Needed: the front support of an ultrasonic sensor on a small robot car. Datum: midway between the sensor's two cans; heights in mm.

- The module, 45 x 20 mm, lies against the back. Its cans, 16.3 mm at the foot and 26 apart, look forward through the part.
- Its crystal, 10 x 3.8 and 3.4 high, is centred 7.3 below the datum. Header solder reaches 4.6 to each side and 9.3 up.
- A clamping plate behind is held by M3 screws at ±26.
- The lower end stands on a 3 mm foot whose top is 40.5 below. The foot has two slots, 3.4 x 4.4 mm, at ±7. An M3 screw comes up between them and must draw this part down.
- The back leans on deck edges 17.5 to 19.5 and 43.5 to 45.5 below.
- Pupils may push the sensor back with 50 N.
- 3,000 a year; cheap to replace.

Everything here is a profile in one plane, so the part is laser-cut from 3 mm acrylic and a broken one costs little.

The head is 62 x 26 mm with two 16.6 mm can holes. A window between them clears the solder. Its lower half follows the crystal with 0.3 mm of play, to keep as much acrylic as possible above the stem.

The stem is 50 mm wide. Two 4 mm tabs, 4.8 mm long, pass through the foot and reach the lower deck's edge. A T-slot holds an M3 nut 6 mm above the foot, and the screw draws the stem down.

Pushed at the datum, the stem bends over the upper deck's edge: 50 x 17.5 / 75 = 12 MPa. The corners under the head are rounded to 1.5 mm, since a sharp cut corner would start a crack. Where head and stem meet, I estimate that an 18 mm stem would see about 100 MPa at the same 50 N, and acrylic breaks at about 70. It would miss the pupils' push: it could snap at about 35 N.

So the stem keeps its 50 mm from the head down to the foot, with the tabs at ±7 for the foot's slots. Each clamping screw then brings 25 N, 9 mm from the 8.2 mm of acrylic between can hole and corner: 25 x 9 / 12.3 = 18 MPa, and under 40 if the corner doubles it. A knock well above 50 N can still break it.

CAD program (FreeCAD, mm):

```python
"""Upright."""

import FreeCAD as App
import Part
from FreeCAD import Vector

WHEEL_D = 70
AXLE_Z = WHEEL_D / 2
DECK_GAP = 24
LOWER_TOP = AXLE_Z - DECK_GAP / 2
M3_CUT = 3.4
ACRYLIC_T = 3
FOOT_TOP = LOWER_TOP + ACRYLIC_T
SENSOR_Z = 66.5
HEAD_W, HEAD_H, HEAD_R = 62, 26, 12
STEM_W = 50  # a narrow stem would snap under the head when the sensor is pushed
STEM_R = ACRYLIC_T / 2  # under the head, where a sharp laser-cut corner would crack
TAB_W = 4
TAB_PITCH = 14  # as the foot's slots
TAB_L = 4.8
T_SLOT_L, NUT_SEAT, NUT_SLOT_W, NUT_SLOT_H = 12.5, 6, 5.8, 2.7
CAN_HOLE_D = 16.6
WINDOW_W, WINDOW_TOP = 14, 9.7
CRYSTAL_PLAY = 0.3  # the window's lower half follows the crystal
HEAD_SCREW_PITCH = 52
CAN_PITCH = 26
CRYSTAL_L = 10
CRYSTAL_W = 3.8
CRYSTAL_Y = -7.3


def row(count, pitch):
    return [(k - (count - 1) / 2) * pitch for k in range(count)]


def plate(width, height, y, x=0):
    """A plate centred on x, with its low side at y."""
    return Part.makeBox(width, height, ACRYLIC_T, Vector(x - width / 2, y, 0))


def upright_edges(shape):
    return [e for e in shape.Edges if e.BoundBox.ZLength > ACRYLIC_T / 2]


base = FOOT_TOP - SENSOR_Z

head = plate(HEAD_W, HEAD_H, -HEAD_H / 2)
head = head.makeFillet(HEAD_R, upright_edges(head))
upright = head.fuse(plate(STEM_W, -base, base)).removeSplitter()
corners = [
    e for e in upright_edges(upright)
    if abs(abs(e.CenterOfMass.x) - STEM_W / 2) < 0.01 and -HEAD_H / 2 < e.CenterOfMass.y < 0
]
upright = upright.makeFillet(STEM_R, corners)
tabs = [plate(TAB_W, TAB_L, base - TAB_L, x) for x in row(2, TAB_PITCH)]
upright = upright.multiFuse(tabs).removeSplitter()

crystal_r = CRYSTAL_W / 2 + CRYSTAL_PLAY
crystal = plate(CRYSTAL_L + 2 * CRYSTAL_PLAY, crystal_r - CRYSTAL_Y, CRYSTAL_Y - crystal_r)
crystal = crystal.makeFillet(crystal_r, [e for e in upright_edges(crystal) if e.CenterOfMass.y < CRYSTAL_Y])

cuts = [
    plate(M3_CUT, T_SLOT_L, base),
    plate(NUT_SLOT_W, NUT_SLOT_H, base + NUT_SEAT),
    plate(WINDOW_W, WINDOW_TOP, 0),  # clears the header's solder
    crystal,
]
cuts += [Part.makeCylinder(CAN_HOLE_D / 2, ACRYLIC_T, Vector(x, 0, 0)) for x in row(2, CAN_PITCH)]
cuts += [Part.makeCylinder(M3_CUT / 2, ACRYLIC_T, Vector(x, 0, 0)) for x in row(2, HEAD_SCREW_PITCH)]
for tool in cuts:
    upright = upright.cut(tool)

result = upright.removeSplitter()
Part.show(result)
```
